In the sweep drive of a fan, this wheel turns once for every 40 turns of a single-start, right-hand steel worm of module 0.8 and 3.2 mm pitch radius, whose axis passes 19.2 mm from the wheel's own. It runs in grease, at up to 30 rpm, on an upright 10 mm spindle between a floor 6 mm below the worm's axis and a lid 8 mm above it, with 17.6 mm of radius free. Two opposed 3 mm balls in the spindle, sprung outward with 5 N and centred 1 mm below the worm's axis, must drive the spindle from the wheel but slip if it is blocked; when the spindle is raised 4 mm the wheel must turn alone, and either position must hold itself. The fan maker needs 100,000 a year.

The wheel is gear and clutch in one, moulded in acetal, which runs well on steel.

It has 40 teeth, 4 mm wide, leaning 7.1° to match the worm's lead. Each flank is relieved over half its width, so the mould opens straight without unscrewing.

The clutch is in the bore. Four notches, open at the bottom, catch the balls and end in 35° ramps. Above them a narrow land of 10.3 mm bore separates the notches from a smooth bore of 12.4 mm. Raising the spindle carries the balls over the land, and the wheel then turns freely. The land holds either position. A cone at the lower mouth presses the balls in as the wheel is fitted.

The hub runs from floor to lid with 0.6 mm of end play. A 2.4 mm web joins it to the rim. The gate sits in a pocket 0.8 mm deep, so its scar cannot rub on the lid.

The part in CadQuery (millimetres):

```python
"""Worm wheel."""

from math import acos, cos, degrees, hypot, pi, radians, sin, tan
import cadquery as cq

DRAFT = 0.5
PLAY = 0.3
GATE_SINK = 0.8  # room for a gate's scar where a piece runs past another


def polar(r, angle):
    return r * cos(radians(angle)), r * sin(radians(angle))


def around(r, count, start=0):
    return [polar(r, start + 360 * k / count) for k in range(count)]


MODULE, BACKLASH, WORM_R, WHEEL_TEETH = 0.8, 0.2, 3.2, 40
WHEEL_W = 4
WHEEL_TWIST = degrees(WHEEL_W / WORM_R / WHEEL_TEETH)  # its teeth lean at the worm's lead angle, 7.1 degrees right-handed
CASE_FLOOR = -6
CASE_TOP = 8
SPINDLE_D = 10
KNOB_LIFT = 4
BALL_D, BALL_R, BALL_Z = 3, 4.5, -1
NOTCH_D = 5
WHEEL_TOP = CASE_TOP - 2 * PLAY
WHEEL_GATE = (7.25, 0)


def turn(profile):
    """Revolves a profile of (r, z) about Z."""
    return cq.Workplane("XZ").polyline(profile).close().revolve(360, (0, 0, 0), (0, 1, 0))


def hole(spots, d, floor, mouth, draft=0):
    """Cutters for round holes, d across at the floor and wider by the draft toward the mouth."""
    wide = d / 2 + abs(mouth - floor) * tan(radians(draft))
    cutter = turn([(0, floor), (d / 2, floor), (wide, mouth), (0, mouth)])
    return cq.Workplane("XY").pushPoints(spots).eachpoint(cutter.val())


def gear_outline(teeth, z=0, start=0, relief=0):
    """Involute teeth of 20 degrees; the first stands at the angle start, and relief is the angle taken off each flank."""
    pitch, pressure = MODULE * teeth / 2, radians(20)
    radii = pitch - MODULE * 1.25, pitch, pitch + MODULE
    rolls = [acos(min(pitch * cos(pressure) / r, 1)) for r in radii]
    halves = [degrees((pi / 2 - BACKLASH / 2 / MODULE) / teeth + tan(pressure) - pressure - tan(a) + a) - relief for a in rolls]
    flanks = [[polar(r, start + 360 * k / teeth + side * half) for r, half in zip(radii, halves)][::-side] for k in range(teeth) for side in (-1, 1)]
    outline = cq.Workplane("XY", origin=(0, 0, z)).moveTo(*flanks[0][0]).threePointArc(*flanks[0][1:])
    for first, middle, last in flanks[1:]:
        outline = outline.lineTo(*first).threePointArc(middle, last)
    return outline.close().val()


bore, pocket, top, ramp = (SPINDLE_D + PLAY) / 2, BALL_R + BALL_D / 2 + 0.2, WHEEL_TOP, tan(radians(35))
seat = BALL_Z + (BALL_D / 2 * hypot(1, ramp) + BALL_R - pocket) / ramp  # where the ramp that the balls press on begins
free = 2 * BALL_Z + KNOB_LIFT - seat

# each flank follows the helix for half the width and is relieved over the other half, so the mould opens straight
outlines = [gear_outline(WHEEL_TEETH, z=k * WHEEL_W / 2, start=k * WHEEL_TWIST / 4, relief=abs(k) * WHEEL_TWIST / 4) for k in (-1, 0, 1)]
wheel = cq.Workplane(obj=cq.Solid.makeLoft(outlines, True))
for side in 1, -1:
    wheel = wheel.cut(turn([(8, side * 1.2), (12.8, side * 1.2), (13, side * WHEEL_W / 2), (8, side * WHEEL_W / 2)]))
wheel = wheel.union(turn([(0, CASE_FLOOR), (8.2, CASE_FLOOR), (8.4, 0), (8.2, top), (0, top)]))
# the cone at the bore's mouth presses the greased balls in as the wheel goes on
wheel = wheel.cut(turn([(0, CASE_FLOOR), (pocket + 0.8, CASE_FLOOR), (bore, CASE_FLOOR + 2.8), (bore, free - (pocket - bore) / ramp), (pocket, free), (pocket + 0.1, top), (0, top)]))
notches = around(pocket - NOTCH_D / 2, 4)
wheel = wheel.cut(hole(notches, NOTCH_D, seat, CASE_FLOOR, DRAFT))
wheel = wheel.cut(hole(notches, NOTCH_D - 2 * 2 * ramp, seat + 2, seat, 35))
wheel = wheel.cut(hole([WHEEL_GATE], 3.4, top - GATE_SINK, top, 15))  # the gate's pocket; this face meets the lid as the spindle is raised

result = wheel
```
